We need one arm that serves four times in a table's crossed-arm lift, so 4,000 a year.

Along its centre line it has three axes, at 0, 495 and 990 mm. At each, a round cross tube or a boss of 24.8 mm diameter passes through and is welded in. Neighbouring arms lie with their centre planes 30 mm apart and must swing past each other.

The arm works between 9 and 53 degrees above horizontal. The lower axis is 67.5 mm above the floor. Cross members of the tabletop pass over the upper end, with their undersides 27.5 mm above the upper axis. In two of the four places, the tabletop's end rim also crosses 48 mm beyond that axis, its underside 13.5 mm above it.

The worst load is 1,290 N straight down at the upper axis with the arm at 9 degrees, the middle axis acting as support. In two of the four places, a beam welded to the side at 768 mm brings 400 N·m of bending instead. Margin on yield: 1.5. Expect hair and wet wiping.

Bending peaks at the middle hole: 1,290 N x cos 9° x 495 mm = about 630 N·m. A 25 x 50 x 2 mm tube on edge keeps 3,230 mm³ there with the hole taken out, so the stress is 195 MPa. In S355 the margin is 1.8. The 25 mm width leaves 5 mm between neighbouring arms.

The tube runs past the end axes, so the tubes and bosses at all three axes sit in full 25 mm drilled holes and can be welded all round. It extends 20 mm below the lower axis and 24 mm past the upper one.

A square upper end would reach about 35 mm above its axis and strike the tabletop's cross members. A 33 degree mitre, shorter on the upper side, keeps the end below 27.5 mm through the whole swing. The longer lower corner swings 47.4 mm from the axis and passes the end rim's lower edge, 49.9 mm away, with 2.5 mm to spare.

Saw, drill in a jig, weld, powder coat: one drawing covers all four places.

The model, in FreeCAD:

```python
"""Arm."""

from math import radians, tan

import FreeCAD as App
import Part
from FreeCAD import Vector

ARM = (25, 50, 2)
CORNER = 1.5  # outer corner radius of a tube, in walls
ARM_L = 990
ARM_MITRE = 33
ARM_HEEL, ARM_END = 20, 24  # the arms run past their tubes and are drilled, not notched
TUBE_D = 25


def bar(w, h, radius, start, end):
    """Rectangular bar along x with rounded corners."""
    box = Part.makeBox(end - start, w, h, Vector(start, -w / 2, -h / 2))
    edges = [e for e in box.Edges if abs(e.tangentAt(e.FirstParameter).x) > 0.5]
    return box.makeFillet(radius, edges)


def tube(size, start, end):
    """Rectangular tube along x."""
    w, h, wall = size
    outer = bar(w, h, CORNER * wall, start, end)
    inner = bar(w - 2 * wall, h - 2 * wall, (CORNER - 1) * wall, start, end)
    return outer.cut(inner)


holes = [
    Part.makeCylinder(TUBE_D / 2, 2 * ARM[0], Vector(x, -ARM[0], 0), Vector(0, 1, 0))
    for x in (0, ARM_L / 2, ARM_L)
]

mitre = radians(ARM_MITRE)  # clears the tabletop's cross members
reach = ARM[1]
run = reach * tan(mitre)
tip = ARM_L + ARM_END
corners = [(tip - run, reach), (tip + run, -reach), (tip + run, reach)]
outline = Part.makePolygon([Vector(x, -ARM[0], z) for x, z in corners + corners[:1]])
offcut = Part.Face(outline).extrude(Vector(0, 2 * ARM[0], 0))

result = tube(ARM, -ARM_HEEL, ARM_L + ARM[1]).cut(holes).cut(offcut)
Part.show(result)
```
